- Locks one tube of a telescopic ladder inside the next, on one side of a rung. 200,000 a year.
- Datum: the rung's end face; positive is toward the rung's middle.
- Outer tube's hole: 8.5 mm. The inner tube's face is at −15.1 mm, with a 9 mm hole and a 1.4 mm wall. A third tube may lie at −17.2 mm.
- The bracket guides the pin in an 8.3 mm bore. A rib with its face at +19.6 mm must stop it when locked; an end wall from +59 to +62 mm guides its tail.
- A fork, 5 mm along the pin and with 5.15 mm between its cheeks, draws it 8 mm. The fork's centre is at +25 mm when drawn.
- A spring with a bore of at least 8.8 mm pushes it outward from the end wall.
- Load: 1.7 kN across it in the strength test.
- Wet, sandy surroundings.

At this number the pin should start as wire: cold-headed steel C10C, its collar upset in one blow and its waist turned, then zinc coated.

An 8 mm pin sees 1,700 / 50.3 = 34 MPa in shear. The tube's wall governs: 1,700 / (8 × 1.4) = 152 MPa of bearing. That is why the tip's chamfer is only 0.6 mm. Against a third tube the pin is just 2.1 mm in, and its full diameter must still cover the 1.4 mm wall.

The waist, 5 mm in diameter and 5.2 mm long, takes the fork. Right behind it a collar, 13 mm across and 2.5 mm thick, does three jobs: the fork pulls on it, the spring pushes on it, and it meets the rib after 8 mm.

The length of 82 mm follows from the tail. When the pin is locked, the tail still stands 2.2 mm inside the end wall, and it carries the spring all along.

CAD program (CadQuery, mm):

```python
"""Lock pin, from its outer tip at z = 0; z points toward the rung's middle.

When the pin is drawn, the tip is at -12.8 mm from the rung's end face.
"""

import cadquery as cq

NECK = 13
PIN_D = 8
PIN_L = 82
PIN_BACK = 0.2
TRAVEL = 8
FLANGE_D, FLANGE_T, WAIST_D, WAIST_L = 13, 2.5, 5, 5.2
PIVOT_X = 21
WAIST_X = PIVOT_X + TRAVEL / 2
FLANGE_X = WAIST_X + WAIST_L / 2
PIN_NOSE = NECK - PIN_BACK + FLANGE_X

pin = cq.Workplane("XY").circle(PIN_D / 2).extrude(PIN_L).edges("%CIRCLE").chamfer(0.6)

flange = (
    cq.Workplane("XY")
    .workplane(offset=PIN_NOSE)
    .circle(FLANGE_D / 2)
    .extrude(FLANGE_T)
    .edges("%CIRCLE")
    .chamfer(0.3)
)

waist = (
    cq.Workplane("XY")
    .workplane(offset=PIN_NOSE)
    .circle(PIN_D / 2)
    .circle(WAIST_D / 2)
    .extrude(-WAIST_L)
)

result = pin.union(flange).cut(waist)
```
